Closing the gearbox of a vacuum robot's brush roller, this cover supports the outer ends of its shafts. With the roller's axis as origin on the joint face, a 4.9 mm acetal journal stands 2.2 mm proud at (0, 0), and 2 mm steel gear pins stand 1.7 proud at (25.7, 6.4) and (13.1, 15.6); the second one's gear may have a gate mark on its face, between 5 and 8.6 mm diameter. The ABS case meets it with three screw bosses, 4.6 mm wide and 0.8 proud, at (11, −6.5), (28, 27.5) and (−4, 12), for 2.2 mm screws. Its rim, 1.7 mm wide, has the outline of a band stretched round circles of radius 13.3 mm at (38, 15), 14.7 at (25.7, 6.4), 14.8 at (13.1, 15.6), 11.2 at (0, 0) and 2.8 at the three bosses. A stalled roller loads the journal with about 19 N, a working one with about 6.6 N at 1,290 rpm, and 100,000 covers are needed a year.

The journal runs directly in the cover, so the material must be a bearing. PA6 suits the acetal shaft at a stall: past the bore's 0.3 mm lead-in, 19 N on 4.9 × 1.9 mm is 2.0 MPa. At work 6.6 N gives 0.71 MPa, which at 0.33 m/s makes 0.23 MPa·m/s, about twice what dry PA6 stands. So the bore must be greased at assembly, and a life run has yet to show that it lasts without a separate bush.

PA6 and ABS shrink differently, so three tight seats would bind. The boss nearest the middle of the shafts gets a round seat of 4.68 mm and locates the cover. The one at (28, 27.5), 38 mm away, gets a slot that points at the first and only stops rotation. The third seat is 0.6 mm wider and free. The screw holes at the last two grow by 0.3 mm to match.

The plate is 1.6 mm thick. Local pads give blind bores 2.5 mm deep for journal and pins, which also keep the grease in. A ring groove 0.6 mm deep round the second pin clears the gear's gate mark.

The part in build123d (millimetres):

```python
"""Roller gear cover. The roller's axis is at x = y = 0; z runs outward from the gear case's motor face, so the joint face lies at z = 11.6."""

import math
from functools import cache
from build123d import *

DRAFT = 0.6
LEAD_IN = 0.3
SMALL = dict(boss=4.6, pilot=1.75, clear=2.5)  # tapping screw 2.2
CASE_DEPTH = 11.6
COVER_THICK = 1.6
COVER_SPIGOT = 0.8  # the screw bosses enter the cover: the first locates it, the second clocks it, and the third stands free
COVER_SEAT = SMALL["boss"] + 0.08
COVER_PAD = 7.2  # round that seat
COVER_FLOAT = 0.3  # each way at the second and third boss, for the two mouldings' unlike shrinkage
GEAR_GATE = dict(r=3.4, hub=8.6, groove=(4.5, 9.2), depth=0.6)  # a gear on a pin is gated outside its thrust face, and the vestige runs in a groove
FIRST = (0.5, 12, 48)  # module, pinion, wheel
SECOND = (0.6, 12, 54)
IDLER_TEETH, ROLLER_TEETH = 40, 28
ROLLER_MOTOR = (38, 15)  # in the gear case's frame: x forward, y up
ROLLER_CASE_SCREWS = [(11, -6.5), (28, 27.5), (-4, 12)]


def polygon(points, r=0):
    face = Face(Wire.make_polygon(points))
    face = face if face.normal_at().Z > 0 else Face(Wire.make_polygon(points[::-1]))
    return face.fillet_2d(r, face.vertices()) if r else face


def disc(d, x=0, y=0):
    return Face(Wire.make_circle(d / 2, Plane((x, y, 0))))


def discs(d, points):
    return [disc(d, *point) for point in points]


def polar(r, angle, centre=(0, 0)):
    return centre[0] + r * math.cos(math.radians(angle)), centre[1] + r * math.sin(math.radians(angle))


def heading(a, b):
    return math.degrees(math.atan2(b[1] - a[1], b[0] - a[0]))


def meet(a, ra, b, rb):
    """The point ra from a and rb from b, to the left of the line from a to b."""
    d = math.dist(a, b)
    return polar(ra, heading(a, b) + math.degrees(math.acos((ra * ra + d * d - rb * rb) / (2 * ra * d))), a)


def band(*circles):
    """The outline of a band stretched round circles (x, y, r)."""
    reach = lambda c, angle: c[0] * math.cos(angle) + c[1] * math.sin(angle) + c[2]
    touched = [max(circles, key=lambda c: reach(c, math.radians(k / 2 + 0.1))) for k in range(720)]
    ring = [c for k, c in enumerate(touched) if c != touched[k - 1]]
    runs = [(a, b, heading(a, b) - math.degrees(math.acos((a[2] - b[2]) / math.dist(a[:2], b[:2])))) for a, b in zip(ring, ring[1:] + ring[:1])]
    edges = []
    for (a, b, out), (_, _, on) in zip(runs, runs[1:] + runs[:1]):
        edges.append(Edge.make_line(polar(a[2], out, a), polar(b[2], out, b)))
        edges.append(Edge.make_three_point_arc(*(polar(b[2], out + share * ((on - out) % 360), b) for share in (0, 0.5, 1))))
    return Face(Wire(edges))


def drafted(outlines, start, end, draft=DRAFT, plane=Plane.XY):
    """Prisms that have their outlines at start and narrow toward end."""
    root, way, solids = plane.offset(start), plane.z_dir * math.copysign(1, end - start), []
    for outline in outlines if isinstance(outlines, list) else [outlines]:
        for face in outline.faces():
            solid = Solid.extrude(root.location * face, way * abs(end - start))
            walls = [f for f in solid.faces() if abs(f.normal_at().dot(way)) < 0.5]
            solids.append(solid.draft(walls, Plane(root.origin, z_dir=way), draft) if draft else solid)
    return solids


def pad(outlines, start, end, draft=DRAFT, plane=Plane.XY):
    add(drafted(outlines, start, end, draft, plane))


def pocket(outlines, start, end, draft=DRAFT, plane=Plane.XY):
    add(drafted(outlines, start, end, draft, plane), mode=Mode.SUBTRACT)


def plate(outlines, start, end, plane=Plane.XY):
    pad(outlines, start, end, 0, plane)


def pierce(outlines, start, end, plane=Plane.XY):
    pocket(outlines, start, end, 0, plane)


def bores(d, points, mouth, floor, slope=0):
    """Round holes along z, each with a lead-in at its mouth."""
    r, inward = d / 2, math.copysign(LEAD_IN, floor - mouth)
    cutter = Solid.revolve(turned([(0, mouth), (r + LEAD_IN, mouth), (r, mouth + inward), (r - slope * abs(floor - mouth), floor), (0, floor)]), 360, Axis.Z)
    add([Pos(*point) * cutter for point in points], mode=Mode.SUBTRACT)


def turned(points, rounds=()):
    """A half section (r, z) to revolve about z; rounds: (corner's number, radius)."""
    face = polygon(points)
    for k, r in rounds:
        face = face.fillet_2d(r, [min(face.vertices(), key=lambda v: math.dist((v.X, v.Y), points[k]))])
    return Plane.XZ.location * face


def centres(module, *counts):
    return module * sum(counts) / 2


def tip_radius(module, count):
    return module * (count / 2 + 1)


ROLLER_FIRST = polar(centres(*FIRST), 215, ROLLER_MOTOR)
IDLER = meet((0, 0), centres(SECOND[0], IDLER_TEETH, ROLLER_TEETH), ROLLER_FIRST, centres(*SECOND[:2], IDLER_TEETH))
Z_CASE_SCREWS = CASE_DEPTH + COVER_SPIGOT + COVER_THICK


def gear_rooms(motor, motor_r, *gears):
    return [(*motor, motor_r), *((*at, tip_radius(module, count) + 0.5) for at, module, count in gears)]


ROLLER_ROOMS = gear_rooms(ROLLER_MOTOR, 11.6, (ROLLER_FIRST, FIRST[0], FIRST[2]), (IDLER, SECOND[0], IDLER_TEETH), ((0, 0), SECOND[0], ROLLER_TEETH))


def case_outline(rooms, screws, grow, *more):
    return band(*((x, y, r + grow) for x, y, r in rooms), *((x, y, 1.1 + grow) for x, y in screws), *more)


def gate_grooves(pins, face, way):
    inner, outer = GEAR_GATE["groove"]
    pierce([disc(outer, *pin) - disc(inner, *pin) for pin in pins], face, face + way * GEAR_GATE["depth"])


def gear_cover(outline, screws, pins):
    """A round seat amid the shafts, a slot that points at it, and a wide seat take the case's three bosses."""
    top, floor, (fixed, slotted, free) = CASE_DEPTH + COVER_THICK, CASE_DEPTH + COVER_SPIGOT, screws
    slot = lambda grow: band(*((*polar(way * COVER_FLOAT, heading(fixed, slotted), slotted), COVER_SEAT / 2 + grow) for way in (1, -1)))
    plate(outline, CASE_DEPTH, top)
    plate([disc(8), *discs(5, pins)], top, top + 2.1)
    bores(5.1, [(0, 0)], CASE_DEPTH, CASE_DEPTH + 2.5)
    bores(2.05, pins, CASE_DEPTH, CASE_DEPTH + 2.5)
    plate([disc(COVER_PAD, *fixed), *discs(COVER_PAD + 2 * COVER_FLOAT, [slotted, free])], CASE_DEPTH, Z_CASE_SCREWS)
    bores(COVER_SEAT, [fixed], CASE_DEPTH, floor)
    pierce(slot(0), CASE_DEPTH, floor)
    pocket(slot(LEAD_IN), CASE_DEPTH, CASE_DEPTH + LEAD_IN, 45)
    bores(COVER_SEAT + 2 * COVER_FLOAT, [free], CASE_DEPTH, floor)
    pierce([disc(SMALL["clear"], *fixed), *discs(SMALL["clear"] + COVER_FLOAT, [slotted, free])], CASE_DEPTH, Z_CASE_SCREWS)


@cache
def make_roller_gear_cover():
    with BuildPart() as cover:
        gear_cover(case_outline(ROLLER_ROOMS, ROLLER_CASE_SCREWS, 1.7), ROLLER_CASE_SCREWS, [ROLLER_FIRST, IDLER])
        gate_grooves([IDLER], CASE_DEPTH, 1)
    return cover.part


result = make_roller_gear_cover()
```
